The last gear of a toy servo carries the robot's limb and must bear 0.39 N m when the motor stalls. Taking the gearbox deck as zero, its axis is held by a 4.1 mm bore from -2.1 to 0 mm and by a 6.1 mm bore in the cover, from 7.65 to 9.8 mm. A steel pinion drives it: 10 teeth, module 0.4, shifted +0.4, from 5.05 to 7.5 mm, 8.96 mm from the axis, which is 0.04 mm short for float. The wheel on that pinion's shaft reaches to 3.08 mm from our axis, up to 5.05 mm. From below comes a sensor shaft, 2 mm with a 0.5 mm flat, ending at 2.2 mm; it must feel no thrust. On top sits a plate with a 4.04 mm square recess from 10.0 to 12.2 mm, held by an M1.6 screw. Yearly need: 210,000.

The centre distance gives 35 teeth of module 0.4. At stall they carry 0.39 / 0.007 = 56 N on 2.2 mm of face, about 212 MPa with a form factor of 0.3. That rules out plastic. Teeth, two journals, a square and a flatted bore in one piece would take many cuts, so I mould it from steel powder, sinter it and harden it.

Journals of 4 and 6 mm run in the two bores. The stem between deck and teeth is 5.1 mm across, which clears the neighbouring wheel by about 0.5 mm. Its shoulder takes the thrust on the deck, with 0.15 mm of float, and the sensor's shaft slides freely in its 2.02 mm bore once that is sized. Sintering alone holds the bore to about ±0.03 mm, which could use up the 0.02 mm of play and let the shaft jam and take thrust, so a flatted punch must size it before hardening.

A ring-shaped recess beneath thins the web to 1.5 mm. The gate sits in the middle of the square's end, where drilling for the M1.6 thread removes its scar.

The part in build123d (millimetres):

```python
"""Output gear. z = 0 is the servo's middle, 5.1 mm below the gearbox deck; z points up, toward the plate."""

import math
from build123d import *

P = 6  # here only a length that reaches well past the sensor shaft's flat
GAP = 0.1  # the underside of the plate on top lies this far below DRIVE_FACE
WALL = 1.2
DRAFT, SLIDE_DRAFT = 1, 0.6
DRIVE_FACE = 15.2  # from a servo's middle to the face of what slides onto its drive plate
RAIL_HALF = 9
SERVO_BOARD_T = 0.8
MOTOR_L = 12.1
BOARD_TOP = -RAIL_HALF + SERVO_BOARD_T
DECK_UNDER = BOARD_TOP + MOTOR_L
DECK = DECK_UNDER + WALL
POT_SHAFT = 2
POT_FLAT = 0.5
POT_PLAY = 0.02
POT_TOP = 7.3
LOW_JOURNAL = 4
TOP_JOURNAL = 6
JOURNAL_FOOT = 3
DRIVE_SQUARE = 4
SQUARE_TOP = 17.3
END_FLOAT = 0.15
STAGES = [(0.25, 9, 46), (0.3, 13, 36), (0.3, 11, 38), (0.4, 10, 35)]  # module, pinion, wheel; 171:1, greased
SHIFT, BACKLASH, PRESSURE_ANGLE = 0.4, 0.03, 20
OUTPUT_TEETH = (10.4, 12.6)
OUTPUT_RECESS = (10.4, 0.7)  # across and deep, under the output gear's web
DRIVE_SCREW, TAP_DEPTH, TAP_DRILL, TAP_DRILL_DEPTH = 1.6, 3.8, 1.25, 4.4  # M1.6
X, Y, Z = Vector(1, 0, 0), Vector(0, 1, 0), Vector(0, 0, 1)
CUT = Mode.SUBTRACT


def frame(origin=(0, 0, 0), x=None, z=Z):
    """A place, by its origin and the directions of its x and z axes."""
    return Plane(origin, x_dir=x or (Y if abs(z.X) > 0.5 else X), z_dir=z).location


def lean(depth, angle=SLIDE_DRAFT):
    return depth * math.tan(math.radians(angle))


def brick(x, y, z):
    """A block between the two values of each coordinate."""
    (x0, x1), (y0, y1), (z0, z1) = sorted(x), sorted(y), sorted(z)
    return Solid.make_box(x1 - x0, y1 - y0, z1 - z0, Plane((x0, y0, z0)))


def peg(place, diameter, length, draft=0.0):
    """A round boss or hole that stands on the place and narrows along its z."""
    if draft:
        return Solid.make_cone(diameter / 2, diameter / 2 - lean(length, draft), length, Plane(place))
    return Solid.make_cylinder(diameter / 2, length, Plane(place))


def gear_outline(module, teeth, shift):
    """Involute teeth, the first on the x axis."""
    angle = math.radians(PRESSURE_ANGLE)
    pitch = module * teeth / 2
    base, root, tip = pitch * math.cos(angle), pitch - module * (1.25 - shift), pitch + module * (1 + shift)
    start = max(base, root)

    def flank(r, side, tooth):
        roll = math.acos(min(1, base / r))
        half = (math.pi / 2 + 2 * shift * math.tan(angle) - BACKLASH / module) / teeth + math.tan(angle) - angle - math.tan(roll) + roll
        return polar(r, tooth + side * half * teeth / math.tau)

    def polar(r, tooth):
        return r * math.cos(tooth * math.tau / teeth), r * math.sin(tooth * math.tau / teeth)

    edges = []
    for k in range(teeth):
        for side in (-1, 1):
            edges.append(Edge.make_three_point_arc(*[flank(r, side, k) for r in (start, (start + tip) / 2, tip)]))
            if root < base:
                edges.append(Edge.make_line(flank(root, side, k), flank(base, side, k)))
        edges.append(Edge.make_three_point_arc(flank(tip, -1, k), polar(tip, k), flank(tip, 1, k)))
        edges.append(Edge.make_three_point_arc(flank(root, 1, k), polar(root, k + 0.5), flank(root, -1, k + 1)))
    return Face(Wire(edges))


def toothed(stage, wheel, z0, z1):
    """The wheel or the pinion of a stage, between two heights."""
    module, *teeth = STAGES[stage]
    return Solid.extrude(Pos(Z=z0) * gear_outline(module, teeth[wheel], -SHIFT if wheel else SHIFT), (z1 - z0) * Z)


def keyed_round(diameter, flat, z0, z1):
    """A round with one flat, toward +x."""
    return peg(frame((0, 0, z0)), diameter, z1 - z0) - brick((diameter / 2 - flat, P), (-P, P), (z0, z1))


under, top = OUTPUT_TEETH
shoulder = DECK + END_FLOAT  # takes the thrust; the potentiometer's shaft slides in its flatted bore and bears none
with BuildPart() as gear:
    add(toothed(3, True, under, top))
    with BuildSketch(Plane.XY.offset(under)):
        Circle(OUTPUT_RECESS[0] / 2)
        Circle(2.55, mode=CUT)
    extrude(amount=OUTPUT_RECESS[1], mode=CUT)
    add(peg(frame((0, 0, under), X, -Z), 5.1, under - shoulder, DRAFT))
    add(peg(frame((0, 0, JOURNAL_FOOT)), LOW_JOURNAL, shoulder - JOURNAL_FOOT))
    add(peg(frame((0, 0, top)), TOP_JOURNAL, DRIVE_FACE - GAP - top))
    with BuildSketch(Plane.XY.offset(DRIVE_FACE - GAP)):
        RectangleRounded(DRIVE_SQUARE, DRIVE_SQUARE, 0.3)
    extrude(amount=SQUARE_TOP - DRIVE_FACE + GAP)
    chamfer(gear.edges().group_by(Axis.Z)[0] + gear.edges().group_by(Axis.Z)[-1], 0.2)
    add(keyed_round(POT_SHAFT + POT_PLAY, POT_FLAT, JOURNAL_FOOT, POT_TOP + 0.4), mode=CUT)
    add(peg(frame((0, 0, JOURNAL_FOOT)), POT_SHAFT + 0.4, 0.2, 30), mode=CUT)
    top_face = frame((0, 0, SQUARE_TOP), X, -Z)
    add([peg(top_face, DRIVE_SCREW, TAP_DEPTH), peg(top_face, TAP_DRILL, TAP_DRILL_DEPTH)], mode=CUT)

result = gear.part
```
